- The upper grip of a gift stapler: pressed by hand, printed with a logo, and in a fast-growing plant material that shows.
- Datum: pivot axis, block level, mm. Its inner face lies on a steel arm, 6.0 up; the arm is 12.8 wide and reaches 50.7 ahead.
- Two 2 x 7 wood screws come up through the arm, 42 and 4 ahead, and enter by at most 6.2.
- A return spring, 6 outside, enters 16.6 ahead and needs a seat 6.0 deep; it pushes with up to 22 N.
- A hook, 3 wide, rises up to 5.1 into the block, between 31 and 35 ahead.
- The base block's upper rear edge, rounded 1.5, lies 9 behind and 8.5 below the pivot. The two blocks must stop the top about 76° above level.
- Loads: 120 N on the upper face; 20 N at the open nose.
- Print area 50 x 14, unbroken. Dry and damp rooms.
- 200,000 a year.

Laminated bamboo meets the look and comes as board. It is moulded to section in long strip with the grain lengthwise, cross-cut, routed and drilled in one set-up, sanded and varnished.

The block is 66 x 20 x 9 mm, with crowned sides and eased edges. Nothing goes deeper than 6.5, so at least 2.5 mm is left under the print, and the flat face measures about 65 x 17.

- **Pilots:** 1.4 in diameter, 0.7 of the screw's, so that it cuts its thread without splitting the wood.
- **Well:** 6.8 in diameter and 6 deep, for the spring.
- **Pocket:** 9 x 6 and 6 deep, which leaves the hook 0.9 at the end of the stroke.

The rear end reaches 11.5 behind the pivot, and its inner edge is rounded 1.5. There it meets the base block at 76°. With a lever of 12.4, 20 N at the nose becomes 20 x 54.5/12.4 = 88 N, which will mark the edge; I accept that instead of adding a metal stop.

The model, in FreeCAD:

```python
"""Top block, lying level: x = 0 is at the pivot, with the nose towards -x, and z = 0 is the inner face, 6.0 above the pivot axis."""

import FreeCAD as App
import Part
from FreeCAD import Vector
from math import sqrt

BLOCK_L, BLOCK_W, BLOCK_T, CROWN_R, EDGE_R, END_R, HEEL_R = 66, 20, 9, 12, 1, 0.5, 1.5
TOP_FRONT = -54.5
FACE_HALF = BLOCK_W / 2 - CROWN_R + sqrt(CROWN_R**2 - BLOCK_T**2 / 4)
PILOT_D, PILOT_DEPTH = 1.4, 6.5
POCKET_X, POCKET_L, POCKET_W, POCKET_DEPTH = -32, 9, 6, 6  # room for the hook
TOP_SCREWS = (-42, -4)
WELL_X, WELL_D = -16.6, 6.8  # takes the return spring in arm and top block


def prism(curves, direction):
    """A closed outline, extruded."""
    wire = Part.Wire([c.toShape() for c in curves])
    return Part.Face(wire).extrude(direction)


def block(front, inner):
    """A bamboo block with crowned sides and eased edges; the rear edge of its inner face, at that height, is the open top's stop."""
    outer = BLOCK_T - inner
    a = Vector(front, -FACE_HALF, 0)
    b = Vector(front, FACE_HALF, 0)
    c = Vector(front, FACE_HALF, BLOCK_T)
    d = Vector(front, -FACE_HALF, BLOCK_T)
    body = prism(
        [
            Part.LineSegment(a, b),
            Part.Arc(b, Vector(front, BLOCK_W / 2, BLOCK_T / 2), c),
            Part.LineSegment(c, d),
            Part.Arc(d, Vector(front, -BLOCK_W / 2, BLOCK_T / 2), a),
        ],
        Vector(BLOCK_L, 0, 0),
    )
    long_edges = [e for e in body.Edges if e.BoundBox.XLength > 1]
    body = body.makeFillet(EDGE_R, long_edges)
    end_edges = [e for e in body.Edges if e.BoundBox.XLength < 1]
    body = body.makeFillet(END_R, end_edges)

    envelope = Part.makeBox(BLOCK_L, 2 * BLOCK_W, outer - inner, Vector(front, -BLOCK_W, inner))
    heel = [
        e for e in envelope.Edges
        if e.BoundBox.XMin > front + BLOCK_L - 1 and e.BoundBox.ZMax < inner + 1
    ]
    envelope = envelope.makeFillet(HEEL_R, heel)
    return body.common(envelope)


pilots = [Part.makeCylinder(PILOT_D / 2, PILOT_DEPTH, Vector(x, 0, 0)) for x in TOP_SCREWS]

r = POCKET_W / 2
x1 = POCKET_X - POCKET_L / 2 + r
x2 = POCKET_X + POCKET_L / 2 - r
pocket = prism(
    [
        Part.LineSegment(Vector(x1, -r, 0), Vector(x2, -r, 0)),
        Part.Arc(Vector(x2, -r, 0), Vector(x2 + r, 0, 0), Vector(x2, r, 0)),
        Part.LineSegment(Vector(x2, r, 0), Vector(x1, r, 0)),
        Part.Arc(Vector(x1, r, 0), Vector(x1 - r, 0, 0), Vector(x1, -r, 0)),
    ],
    Vector(0, 0, POCKET_DEPTH),
)
well = Part.makeCylinder(WELL_D / 2, POCKET_DEPTH, Vector(WELL_X, 0, 0))

result = block(TOP_FRONT, 0).cut(pilots + [pocket, well]).removeSplitter()
Part.show(result)
```
